The worm of a rotary stage is bought with a plain 6 mm bore and needs a shaft. Positions run along the axis from the middle of the worm's thread, positive toward the motor.

- Worm: -19 to 11 mm, held by an M3 set screw at -15.
- Two bearings, 6 mm bore: -25 to -19 and 19 to 25. Inner rings are 9.2 mm outside.
- A coupling sleeve with a 5 mm bore, 12.5 mm deep, starts at 26, with an M3 set screw at 33.5.

The shaft is lowered into a closed housing with its bearings on, so nothing may reach past 41 mm. The worm slides on from the negative end. The motor gives up to 0.5 N m, and the worm thrusts 480 N either way in a stall, at up to 240 rpm. Greased; 200 a year.

Worm thrust has to reach the bearings without relying on a set screw. The worm ends at 11 and the far bearing starts at 19, so I fill that gap with a 9 mm collar. It stays under the 9.2 mm inner ring and clear of the seal. Toward the other end the worm itself bears on the ring.

From -25 to 11 the shaft is one 6 mm journal, so the worm and the first bearing slide on from that end. Beyond the collar it is 6 mm again, then 5 mm from 26 to 38, inside the 41 mm limit. At the tail's 4.6 mm relief, 0.5 N m makes about 26 MPa.

Two flats, 6 mm long and 0.5 mm deep, sit under the set screws, so burrs do not lock the parts on. I turn it from 42CrMo4, mill the flats and grind journals and tail between centres, which is why both ends have centre holes. These are 60° cones, 2.5 mm wide at the mouth, with a 1 mm pilot that reaches 2.8 mm in from the end and keeps the centre's tip clear. In a plain 90° cone of that width a 60° centre would stand on its tip, 0.5 mm clear of the mouth all round, and not hold the shaft true. Small reliefs beside the collar let the worm and the far ring seat.

The model, in build123d:

```python
"""Worm shaft. Z runs toward the motor, from the middle of the worm's thread."""

from build123d import *

BREAK = 0.3
SLIP = 0.02  # half of this comes off the tail's diameter, so that it slips into the coupling sleeve
WORM_L = 30
THREAD_L = 22
SMALL_ID = 6
SMALL_W = 6
SPAN = 38  # between the inner rings lie the worm and the shaft's collar
STACK = SPAN / 2 + SMALL_W
WORM_START, WORM_END = -SPAN / 2, WORM_L - SPAN / 2
COLLAR_D, TAIL_D, TAIL_FROM, TAIL_L = 9, 5, STACK + 1, 12
SHAFT_RELIEF_W, SHAFT_RELIEF, CENTRE_D = 1, 0.2, 2.5
PILOT_D, PILOT_DEPTH = 1, 2.8  # of the centre holes, from the shaft's end
FLAT_L = 6
FLAT_DEPTH = 0.5
WORM_SCREW_X, DRIVE_SCREW_X = (WORM_START - THREAD_L / 2) / 2, 33.5
FLATS = ((WORM_SCREW_X, SMALL_ID / 2 - FLAT_DEPTH), (DRIVE_SCREW_X, TAIL_D / 2 - FLAT_DEPTH))
DOWN = (Align.CENTER, Align.CENTER, Align.MAX)


def level(z):
    return Plane.XY.offset(z)


def from_below(z):
    return Plane((0, 0, z), x_dir=(1, 0, 0), z_dir=(0, 0, -1))


def centre_hole(d):
    """A 60 degree cone, with a pilot that keeps the centre's tip clear."""
    Cone(0, d / 2, d / 2 * 3 ** 0.5, align=DOWN, mode=Mode.SUBTRACT)
    Cylinder(PILOT_D / 2, PILOT_DEPTH, align=DOWN, mode=Mode.SUBTRACT)


def half_section(*points):
    """The (radius, z) outline of a turned piece, to be revolved about Z."""
    with BuildSketch(Plane.XZ) as section:
        Polygon(*points, align=None)
    return section.sketch


journal, collar, tail, end = SMALL_ID / 2, COLLAR_D / 2, (TAIL_D - SLIP / 2) / 2, TAIL_FROM + TAIL_L
relief = journal - SHAFT_RELIEF
with BuildPart() as p:
    revolve(half_section(
        (0, -STACK), (journal - BREAK, -STACK), (journal, BREAK - STACK),
        (journal, WORM_END - SHAFT_RELIEF_W), (relief, WORM_END - SHAFT_RELIEF_W), (relief, WORM_END), (collar, WORM_END),
        (collar, SPAN / 2), (relief, SPAN / 2), (relief, SPAN / 2 + SHAFT_RELIEF_W), (journal, SPAN / 2 + SHAFT_RELIEF_W),
        (journal, TAIL_FROM - BREAK), (journal - BREAK, TAIL_FROM), (tail - SHAFT_RELIEF, TAIL_FROM), (tail - SHAFT_RELIEF, TAIL_FROM + SHAFT_RELIEF_W),
        (tail, TAIL_FROM + SHAFT_RELIEF_W), (tail, end - BREAK), (tail - BREAK, end), (0, end)), Axis.Z)
    with Locations(*[(0, height, x) for x, height in FLATS]):
        Box(COLLAR_D, COLLAR_D, FLAT_L, align=(Align.CENTER, Align.MIN, Align.CENTER), mode=Mode.SUBTRACT)
    with Locations(from_below(-STACK), level(end)):
        centre_hole(CENTRE_D)

result = p.part
```
